A robot vacuum cleaner is switched on by one round button in the middle of its white deck. Heights count down from the deck's upper face. The deck plate is 3 mm thick and has a 27.4 mm hole; below it, from 3 to 6 mm down, the shell has a 30.6 mm hole with a keyway 4.6 mm wide that reaches 17.5 mm from the centre. A switch with a 3.5 mm plunger waits on the centreline at 5.4 mm; it trips with 1.6 N and 0.25 mm of travel, and no tolerance may hold it down. A lamp on the switch's board, at 9.7 mm, must light a power symbol in the button, which should catch the eye even when it is off. It goes in from above before the plate is fixed, in a dry, dusty home, 50,000 times a year.

The button must stay captive, keep its symbol upright and never hold the switch down. A 30 mm flange under the plate traps it, with 0.4 mm of play above. A 4 mm key in the keyway stops it turning.

The cap is 27 mm across, which leaves 0.2 mm all round, and stands 0.3 mm proud so that a finger finds it. A 2.6 mm post reaches down to the plunger. The rest is a hollow cup with a 1.8 mm top, which leaves the lamp's light a free path.

I mould it in ABS, because ABS takes chrome plating well and the bright face stands out on white. The symbol is a ring and a bar, 1 mm wide and sunk 0.5 mm. These lines are masked during plating, and so is the inside of the cup, which the bath would otherwise coat with metal too. Light then passes through the 1.3 mm of bare plastic behind the lines. The gate sits on the key, out of sight.

The part in FreeCAD (millimetres):

```python
"""Start button. z counts up from the floor; the deck's upper face lies at z = 75."""

import math
import FreeCAD as App
import Part
from FreeCAD import Vector

DRAFT = 0.6
HEIGHT = 75
DECK_Z = 72
BUTTON_D, BUTTON_FLANGE_D = 27, 30
BUTTON_PLAY = 0.4  # over the flange, so that no tolerance holds the switch down
BUTTON_BOARD_Z = 63.7
TACT_H = 4.3
BOARD_T = 1.6
LINE_DEPTH = 0.5


def turned(points):
    """A solid of revolution from its (r, z) profile."""
    profile = Part.makePolygon([Vector(x, 0, z) for x, z in points + points[:1]])
    return Part.Face(profile).revolve(Vector(0, 0, 0), Vector(0, 0, 1), 360)


top, r, flange = HEIGHT + 0.3, BUTTON_D / 2, DECK_Z - BUTTON_PLAY
button = turned([(0, top), (r - 0.05, top), (r, flange), (BUTTON_FLANGE_D / 2, flange), (BUTTON_FLANGE_D / 2, flange - 1.2), (r - 1.5, flange - 1.2), (r - 1.6, top - 1.8), (0, top - 1.8)])
rim = [e for e in button.Edges if isinstance(e.Curve, Part.Circle) and e.CenterOfMass.z > top - 0.01]
button = button.makeFillet(0.5, rim)

key = Part.makeBox(4, BUTTON_FLANGE_D / 2 + 2 - r, 1.2, Vector(-2, r, flange - 1.2))

pin_z = BUTTON_BOARD_Z + BOARD_T + TACT_H
pin_h = top - 1.8 - pin_z
pin = Part.makeCone(1.3 - pin_h * math.tan(math.radians(DRAFT)), 1.3, pin_h, Vector(0, 0, pin_z))

button = button.fuse([key, pin]).removeSplitter()

# thin lines, left bare of chrome, that the lamp shines through
base = Vector(0, 0, top - LINE_DEPTH)
arc = Part.makeCylinder(6, LINE_DEPTH, base, Vector(0, 0, 1), 300)
arc = arc.cut(Part.makeCylinder(5, LINE_DEPTH, base))
arc.rotate(Vector(0, 0, 0), Vector(0, 0, 1), 120)
bar = Part.makeBox(1, 5.5, LINE_DEPTH, Vector(-0.5, 1.5, top - LINE_DEPTH))

result = button.cut([arc, bar]).removeSplitter()
Part.show(result)
```
